- Frame of a small classroom robot. Datum: its centre at floor level; x across, y along, z up, in mm.
- Four gearmotors, 36.6 across, sit inside with faces at x ±69.5 and axles at y ±95, z 48.5. Each has a 12 boss and M3 threads every 60° on a 31 circle, centred 7 off the axle in any direction; the first thread lies 30° off the line from axle to centre.
- M3 screws at z 70: deck (±62.5, ±86.5), end covers (±62.5, ±99). At z 27: end covers likewise, floor (±62.5, ±52).
- Lidar, M2.5: (23.5, 35), (23.5, 82), (−34.5, 29.5), (−34.5, 87.5).
- Controller, M2.5 from below: (−46, −56), (−44, −14), (−2, −26), (53.5, −25), (41, −58).
- Harness slot 44 × 13 at (0, 11.5).
- 12 bushes in both sides at y 21, z 48.5; charging plug at x −71, y −42, z 57.7, its board screwed at (−52, −48), (−43.5, −22).
- Wheels begin at x ±76.3.
- Load: 32 N up at x 109.5.
- 1,000 a year.

One piece has to hold four motors in line and take screws on two levels. I fold it from 1.5 mm aluminium 5052-H32, laser cut: a channel open below, with 14 mm flanges turned in for the floor. Its ends stay open, so the motors slide in lengthwise.

The 32 N acts 40 mm from the motor's face. Of its four screws, in two rows 15.5 mm apart, one row pulls against it: 32 × 40 / 15.5 / 2 = 41 N each.

A 1.5 mm sheet holds only three turns of an M3 thread. The deck, covers, floor and lidar therefore get 4.2 mm holes for pressed-in nuts.

Those nuts reach down to z 67. With its centre level with the axle, a gearbox would clear them by 0.2 mm. I turn each motor's hole circle 5° downward, which makes it 0.8 mm.

The side walls run on to y ±126 beside the end covers. Rings of M2.5 holes in the walls take accessories. The rings at y ±59 lie behind the wheels, only 5.3 mm from them, so accessories there go inside the wall.

CAD program (build123d, mm):

```python
"""Body."""

import math
from build123d import *

WHEEL_R = 48.5
WHEELBASE = 190
SHAFT_OFFSET = 7
BOSS_D = 12
MOTOR_PCD = 31
MOTOR_SCREW_ANGLES = (30, 150, 210, 330)
MOTOR_TILT = 5  # the gearbox hangs below its axle, clear of the deck's nuts
SHEET, BEND_R = 1.5, 1.5
BODY_W, BODY_TOP, BODY_BOTTOM, BODY_END, FLANGE_W = 142, 70, 27, 104, 14
WALL_X = BODY_W / 2
NOSE_Y = 126.3
NOSE_TOP = 58.9
SLOPE = 30
SCREW_X, DECK_SCREW_Y, PANEL_SCREW_Y, FLOOR_SCREW_Y = 62.5, 86.5, 99, 52
DECK_T = 3
DECK_TOP = BODY_TOP + DECK_T
M3_CLEAR, M25_CLEAR, M25_WIDE, CLINCH_HOLE = 3.5, 2.8, 3, 4.2
PATTERN_D = 8.2
FACE_PATTERN_R = 8.1
FACE_PATTERN_ANGLES = (0, 45, 135, 180, 225, 315)
SWIVEL_Y, SWIVEL_R, WALL_PATTERN_Y, SWITCH_Y, BUSH_D = -19, 12, 59, 21, 12
WALL_HOLES = [(1.5, 0, 4.5), (0, 6.5, M25_CLEAR), (0, -6.5, M25_CLEAR), (9, 3, M25_CLEAR), (9, -3, M25_CLEAR)]  # y, height over the axles, d
CABLE_WAY_Y, CABLE_WAY_L, CABLE_WAY_W = 11.5, 44, 13
CHARGE_SIZE, CHARGE_Y, CHARGE_GAP, CHARGE_POST_H = (30, 35), -35, 0.5, 8
CHARGE_POSTS = [(2, 13), (10.5, -13)]
JACK_SIZE, JACK_AXIS, JACK_HOLE = (9.3, 8, 5.3), 2.7, 7  # takes a 3.5 x 1.35 plug
JACK_AT = ((JACK_SIZE[0] - CHARGE_SIZE[0]) / 2, 7)
PCB_T = 1.6
PCB_SCREWS = [(-46, -56), (-44, -14), (-2, -26), (53.5, -25), (41, -58)]  # reached from below, between the motors
LIDAR_POST_H = 24
LIDAR_AT = (-10, 58.5, DECK_TOP + LIDAR_POST_H)
EARS = [(x, s * y) for x, y in ((33.5, 23.5), (-24.5, 29)) for s in (-1, 1)]
CUT = Mode.SUBTRACT
FLIP = Rot(180, 0, 0)


def polar(radius, angle):
    return radius * math.cos(math.radians(angle)), radius * math.sin(math.radians(angle))


def level(z):
    return Plane.XY.offset(z)


def round_corners(sketch, points, radii):
    """Fillets the corners of the open sketch that lie at these points."""
    for (x, y), radius in zip(points, radii):
        fillet(sketch.vertices().sort_by_distance((x, y, 0))[0], radius)


def sheet_section(plane, corners):
    """Folded sheet: one face runs through the corners, and the metal lies on its left."""
    points = [Vector(p) for p in corners]
    ways = [(b - a).normalized() for a, b in zip(points, points[1:])]
    lefts = [Vector(-w.Y, w.X) for w in (ways[0], *ways, ways[-1])]
    others = [p + (a + b) * (SHEET / (1 + a.dot(b))) for p, a, b in zip(points, lefts, lefts[1:])]
    with BuildSketch(plane) as section:
        with BuildLine():
            Polyline(*points, *others[::-1], close=True)
        make_face()
        for near, far, a, b in zip(points[1:], others[1:], ways, ways[1:]):
            inside, outside = (far, near) if a.cross(b).Z > 0 else (near, far)
            round_corners(section, [(inside.X, inside.Y), (outside.X, outside.Y)], [BEND_R, BEND_R + SHEET])
    return section.sketch


RISE = math.tan(math.radians(SLOPE))
BODY_FOLDS = [(FLANGE_W - WALL_X, BODY_BOTTOM), (-WALL_X, BODY_BOTTOM), (-WALL_X, BODY_TOP), (WALL_X, BODY_TOP), (WALL_X, BODY_BOTTOM), (WALL_X - FLANGE_W, BODY_BOTTOM)][::-1]
LIDAR_FEET = [(LIDAR_AT[0] + x, LIDAR_AT[1] + y) for x, y in EARS]
CHARGE_BOARD = Pos(SHEET + CHARGE_GAP + CHARGE_SIZE[0] / 2 - WALL_X, CHARGE_Y, BODY_TOP - CHARGE_POST_H) * FLIP
CHARGE_FEET = [tuple((CHARGE_BOARD * Pos(*at)).position)[:2] for at in CHARGE_POSTS]
CHARGE_JACK = CHARGE_BOARD * Pos(*JACK_AT, PCB_T)


def four(x, y):
    return [(a * x, b * y) for b in (-1, 1) for a in (-1, 1)]


def hole_pattern(radius, angles):
    """An accessory pattern: a cable hole in a ring of screw holes."""
    with BuildSketch() as pattern:
        Circle(PATTERN_D / 2)
        with Locations(*[polar(radius, a) for a in angles]):
            Circle(M25_CLEAR / 2)
    return pattern.sketch


def deck_holes():
    """What passes both deck and body: the harness and the controller's screws."""
    with BuildSketch() as holes:
        with Locations((0, CABLE_WAY_Y)):
            SlotOverall(CABLE_WAY_L, CABLE_WAY_W)
        with Locations(*PCB_SCREWS):
            Circle(M25_WIDE / 2)
    return holes.sketch


top, bottom = BODY_TOP - 4, BODY_BOTTOM + 4
cheek = [(BODY_END, top), (NOSE_Y - (top - NOSE_TOP) / RISE, top), (NOSE_Y, NOSE_TOP), (NOSE_Y, bottom), (BODY_END, bottom)]
with BuildPart() as body:
    extrude(sheet_section(Plane.XZ, BODY_FOLDS), BODY_END, both=True)
    with BuildSketch(Plane.YZ.offset(WALL_X - SHEET), Plane.YZ.offset(-WALL_X)) as cheeks:  # the walls run on beside the end panels
        Polygon(*cheek[::-1], align=None)
        round_corners(cheeks, cheek[1:4], [3, 3, 3])
        mirror(about=Plane.YZ)
    extrude(amount=SHEET, dir=(1, 0, 0))
    with BuildSketch(Plane.YZ.shift_origin((0, 0, WHEEL_R))):
        for end in (-1, 1):
            with Locations((end * WHEELBASE / 2, 0)):
                Circle(BOSS_D / 2 + 0.2)
            gearbox = Pos(end * WHEELBASE / 2, 0) * Rot(0, 0, 90 + end * (90 + MOTOR_TILT)) * Pos(SHAFT_OFFSET, 0)
            with Locations(*[gearbox * Pos(*polar(MOTOR_PCD / 2, a)) for a in MOTOR_SCREW_ANGLES]):
                Circle(M3_CLEAR / 2)
            with Locations((end * WALL_PATTERN_Y, 0)):
                add(hole_pattern(FACE_PATTERN_R, FACE_PATTERN_ANGLES))
        with Locations((SWIVEL_Y, 0)):
            add(hole_pattern(SWIVEL_R, (90, 270)))
        for start in (-48, 132):
            SlotArc(Edge.make_circle(SWIVEL_R, Plane((SWIVEL_Y, 0, 0)), start, start + 96), M3_CLEAR)
        for y, z, d in WALL_HOLES:
            with Locations((y, z)):
                Circle(d / 2)
        with Locations((SWITCH_Y, 0)):
            Circle(BUSH_D / 2 + 0.15)
    extrude(amount=WALL_X, both=True, mode=CUT)
    with BuildSketch(Plane((CHARGE_JACK * Pos(0, 0, JACK_AXIS)).position, z_dir=(-1, 0, 0))):
        Circle(JACK_HOLE / 2)
    extrude(amount=JACK_SIZE[0], mode=CUT)
    with BuildSketch(level(BODY_TOP)):
        add(deck_holes())
        with Locations(*four(SCREW_X, DECK_SCREW_Y), *four(SCREW_X, PANEL_SCREW_Y), *LIDAR_FEET, *CHARGE_FEET):
            Circle(CLINCH_HOLE / 2)
    extrude(amount=-SHEET, mode=CUT)
    with BuildSketch(level(BODY_BOTTOM)):
        with Locations(*four(SCREW_X, PANEL_SCREW_Y), *four(SCREW_X, FLOOR_SCREW_Y)):
            Circle(CLINCH_HOLE / 2)
    extrude(amount=SHEET, mode=CUT)

result = body.part
```
